A valve bar screws into two diving cylinder valves, with a left-hand thread at one end and a right-hand thread at the other. Once the bar is at the right angle, a nut on each end locks it. Design the nut for the left-hand end.
- It runs on an M16 x 1 left-hand thread, 24.5 mm long.
- It parks against a collar 21.5 mm across, and must be able to run at least 10 mm outward from there.
- In use it jams against the flat face of the cylinder valve at 10 N m.
- Dealers have a 22 mm spanner.
- A fitter must be able to tell it from the right-hand nut at a glance, whichever way round it sits.
- Salt water; 5,000 a year.

Hexagon brass bar, C360, 22 mm across flats, already has the spanner faces, so the nut only needs turning, threading and chrome. At 10 N m it presses with about 10/(0.2 × 0.016) = 3.1 kN, which 7.5 turns of thread carry easily. At 7.5 mm thick it can still travel 17 mm along the thread.

The mark is a V-groove turned round the middle of the nut. It is 0.9 mm deep from corners that stand 12.7 mm from the axis, so its floor lies at 11.8 mm, outside the flats at 11 mm. It therefore notches only the six corners and leaves the flats whole for the spanner. Being central, it looks the same from both sides.

Both faces have 30 degree chamfers down to 21.6 mm, which take the sharp corners off the jamming faces.

CAD program (CadQuery, mm):

```python
"""Left lock nut."""

import math
import cadquery as cq

VEE_ROOT = 0.4  # the flat at the bottom of the marking grooves
SPIGOT_THREAD = 16
NUT_AF, NUT_THICK, NUT_FACE_D, NUT_CHAMFER_ANGLE = 22, 7.5, 21.6, 30
NOTCH_DEPTH, NOTCH_WIDTH = 0.9, 1.4  # V-notches in the corners of the left-hand nut
OVERCUT = 1  # how far the turning profiles run out past the corners


def tan(degrees):
    return math.tan(math.radians(degrees))


def corners(across_flats):
    return across_flats / math.cos(math.radians(30))


def vee(r, z, width, depth):
    """The section of a V-groove at height z in a round face of radius r."""
    return (r, z - width / 2), (r, z + width / 2), (r - depth, z + VEE_ROOT / 2), (r - depth, z - VEE_ROOT / 2)


r = corners(NUT_AF) / 2 + OVERCUT
drop = (r - NUT_FACE_D / 2) * tan(NUT_CHAMFER_ANGLE)

# the bore and the chamfered faces
turned = (
    cq.Workplane("XZ")
    .polyline([
        (SPIGOT_THREAD / 2, 0), (NUT_FACE_D / 2, 0), (r, drop), (r, NUT_THICK - drop),
        (NUT_FACE_D / 2, NUT_THICK), (SPIGOT_THREAD / 2, NUT_THICK),
    ])
    .close()
    .revolve(360, (0, 0), (0, 1))
)

# the V-notches, with their flanks carried on past the corners
notch_width = NOTCH_WIDTH + OVERCUT * (NOTCH_WIDTH - VEE_ROOT) / NOTCH_DEPTH
groove = (
    cq.Workplane("XZ")
    .polyline(vee(r, NUT_THICK / 2, notch_width, NOTCH_DEPTH + OVERCUT))
    .close()
    .revolve(360, (0, 0), (0, 1))
)

result = (
    cq.Workplane("XY")
    .polygon(6, corners(NUT_AF))
    .extrude(NUT_THICK)
    .intersect(turned)
    .cut(groove)
)
```
